A rotary union passes vacuum into a turning head. Its outer half must not turn with the head, but has to follow the small wobble of the inner half. This part holds it back. Datum: the union's axis.

- The union's rear face has M5 threads 6 and 22 mm below the axis.
- Two rubber buffers stand on a fixed plate, 132 and 156 mm below the axis, with M6 threads. Their ends lie in the same plane as the union's rear face.
- Two hose ports, 14 mm in diameter, leave the rear face 16 mm above the axis and 16 mm to each side. Their fittings need 5 mm around them.
- Seal drag is taken as 5 N m.
- Output is 200 carts a year, one stay in each.

Both ends lie in one plane, so a flat strip is enough. It is laser-cut from 3 mm S235 and powder coated.

The drag is small: 5 N m at the buffers' mean distance of 144 mm is 35 N. The strip's job is to stay stiff against turning while the rubber gives way to the wobble. A rigid bracket would load the union's bearing at every turn of the head.

The outline is two rounded ends joined by straight sides, with an 11 mm radius at the union and 14 mm at the buffers. The upper end stops 5 mm above the axis and clears the hose ports by about 9 mm.

Two screws at each end fix the strip's direction without a locating pin. The holes are 5.5 mm for M5 and 6.6 mm for M6.

The part in FreeCAD (millimetres):

```python
"""Union stay."""

import math
import FreeCAD as App
import Part
from FreeCAD import Vector

BAR_T = 3
STAY_UNION = (-6, -22)
STAY_PLATE = (-132, -156)


def belted(low, high):
    """A face whose edge runs counter-clockwise round two circles (y, radius) on the y axis."""
    tilt = math.asin((low[1] - high[1]) / (high[0] - low[0]))
    ends = []
    for y, radius in (low, high):
        x = radius * math.cos(tilt)
        touch = y + radius * math.sin(tilt)
        ends.append((Vector(-x, touch, 0), Vector(x, touch, 0)))
    (low_left, low_right), (high_left, high_right) = ends
    edges = [
        Part.Arc(low_left, Vector(0, low[0] - low[1], 0), low_right).toShape(),
        Part.LineSegment(low_right, high_right).toShape(),
        Part.Arc(high_right, Vector(0, high[0] + high[1], 0), high_left).toShape(),
        Part.LineSegment(high_left, low_left).toShape(),
    ]
    return Part.Face(Part.Wire(edges))


def holes(diameter, points):
    return [Part.makeCylinder(diameter / 2, BAR_T + 2, Vector(x, y, -1)) for x, y in points]


p = belted((STAY_PLATE[1], 14), (STAY_UNION[0], 11)).extrude(Vector(0, 0, BAR_T))
p = p.cut(holes(5.5, [(0, z) for z in STAY_UNION]))
p = p.cut(holes(6.6, [(0, z) for z in STAY_PLATE]))

result = p
Part.show(result)
```
